- Front panel that carries the instruments of a crane-hung vacuum lifter, used outdoors with gloves.
- Datum: centreline x = 0, heights from the head's underside.
- The frame behind it is 300 mm wide, with an opening x = ±138, height 322 to 395. Sponge lies between them.
- Frame threads, M4: (±143, 311), (±143, 415), (0, 415).
- A cover below ends at height 304.5; the roof is at 424.
- To fit, from the left: a battery meter (52 mm body, 59 mm ring nut behind); two snap-in vacuum switches (31 mm square, faces 35 mm wide); three 19 mm buttons; a mains inlet (27.5 × 20 mm, M3 screws 40 mm apart) at x = 120, where the frame is relieved for its nut.
- Earth: a bought stainless weld stud, M4 × 12, on the panel's back at (104, 332), takes a wire from the inlet's earth pin.
- 120 wanted yearly.

All seven instruments fit the opening in one row, so I put them on one line at height 363. There the meter's ring nut, the largest part behind the panel, spans 333.5 to 392.5 and clears the frame.

The strip is 2 mm stainless 304, which needs no paint that tools and gloves would chip. It is flat, so laser cutting makes the outline and every opening in one go. It runs from height 305.5 to 422, which leaves a 1 mm seam to the cover below.

The meter stands at x = −107, the switches at −58 and −21, and the buttons at 15, 46 and 77. The switches' faces then keep 2 mm apart, and 6 mm of metal stays between their openings. Round bodies get 0.4 to 0.5 mm of play. The five fixing holes are 4.8 mm, for M4 screws into a welded frame.

Sponge parts the strip from the frame, and the fixing screws are no sure earth, so a loose mains wire could make the strip live. The earth stud is therefore welded to its back after cutting. It needs no hole, and the program leaves it out; the strip must not be used without the stud and its wire.

The part in build123d (millimetres):

```python
"""Control strip."""

from build123d import *

SIDES = (-1, 1)
HEAD_W = 300
COVER_T = 2
PANEL_SEAM = 305
PANEL_TOP = 422
SEAM_GAP = 1
SCREW_X, SCREW_HOLE = 143, 4.8
STRIP_SCREWS = [(-SCREW_X, 311), (SCREW_X, 311), (-SCREW_X, 415), (0, 415), (SCREW_X, 415)]
DIAL_H, METER_X, GAUGE_X, BUTTON_X, INLET_X = 363, -107, (-58, -21), (15, 46, 77), 120
METER_HOLE, GAUGE_HOLE, BUTTON_HOLE = 52, 31, 19
INLET_HOLE, INLET_PITCH = (27.5, 20), 40  # IEC 60320 C14
INLET_SCREWS = [(INLET_X + s * INLET_PITCH / 2, DIAL_H) for s in SIDES]


def panel_outline(low, high, screws):
    with BuildSketch() as outline:
        with Locations((0, (low + high) / 2)):
            RectangleRounded(HEAD_W, high - low, 1.5)
        with Locations(*screws):
            Circle(SCREW_HOLE / 2, mode=Mode.SUBTRACT)
    return outline.sketch


with BuildPart() as strip:
    with BuildSketch():
        add(panel_outline(PANEL_SEAM + SEAM_GAP / 2, PANEL_TOP, STRIP_SCREWS))
        with Locations((METER_X, DIAL_H)):
            Circle((METER_HOLE + 0.5) / 2, mode=Mode.SUBTRACT)
        with Locations(*[(x, DIAL_H) for x in GAUGE_X]):
            Rectangle(GAUGE_HOLE, GAUGE_HOLE, mode=Mode.SUBTRACT)
        with Locations(*[(x, DIAL_H) for x in BUTTON_X]):
            Circle((BUTTON_HOLE + 0.4) / 2, mode=Mode.SUBTRACT)
        with Locations((INLET_X, DIAL_H)):
            RectangleRounded(*INLET_HOLE, 2, mode=Mode.SUBTRACT)
        with Locations(*INLET_SCREWS):
            Circle(1.8, mode=Mode.SUBTRACT)
    extrude(amount=COVER_T)

result = strip.part
```
